Each thruster is strapped to the ROV's frame at two places along its motor, 45 mm apart. Design the strap: 12 to a vehicle, 144 a year.

The motor is a stainless tube with a groove 78 mm across at each place. It sits in a plastic cradle on an aluminium pad. The pad's near face is 98 mm from the motor's axis, and the pad is 8 mm thick, with two 9 mm holes 86 mm apart. Behind the pad there is room for nuts, which must lock, since the motor vibrates.

Thrust is 350 N along the axis, in either direction. It tries to tip the motor off the pad, so one strap can see 350 × 98 / 45 = 760 N. It's all in sea water, and we need to be able to undo it after a year.

A round rod bent over the tube is the simplest strap that fits those holes. The holes are 86 mm apart and the groove is 78 mm across, so the rod is 8 mm: its inside then lies on the groove and its legs drop straight through.

The pull of 760 N is shared by two M8 threads of 36.6 mm² each, which is 10 MPa. The holes fix the rod's size; strength doesn't.

The legs end 119 mm from the motor's axis: 98 for the cradle, 8 for the pad and 13 beyond it. An M8 locknut is 9.2 mm high, so the rod stands out nearly 4 mm and the locking ring grips full thread.

It is bent cold from 316 rod and threaded at both ends. That matches the motor tube, so the two don't corrode each other. The aluminium pad is what corrodes beside stainless in sea water, and its oxide can jam the legs in their holes; stainless nuts can also seize on stainless threads. So that the strap comes undone after a year, coat the legs and threads with PTFE paste before the nuts go on. The nuts' locking rings still grip.

The part in CadQuery (millimetres):

```python
"""Thruster U bolt."""

import cadquery as cq

U_BOLT_ROD = 8
DECK_TOP = 520
EAVE = 716
THRUST_Z = (DECK_TOP + EAVE) / 2
THRUSTER_FOOT = THRUST_Z - DECK_TOP
CRADLE_SEAT = 78
PAD_T = 8
THRUSTER_U_LEG = THRUSTER_FOOT + PAD_T + 13
d = CRADLE_SEAT
leg = THRUSTER_U_LEG

r = (d + U_BOLT_ROD) / 2
path = (
    cq.Workplane("XY")
    .moveTo(r, -leg)
    .lineTo(r, 0)
    .threePointArc((0, r), (-r, 0))
    .lineTo(-r, -leg)
)

result = (
    cq.Workplane("XZ", origin=(r, -leg, 0))
    .circle(U_BOLT_ROD / 2)
    .sweep(path)
)
```
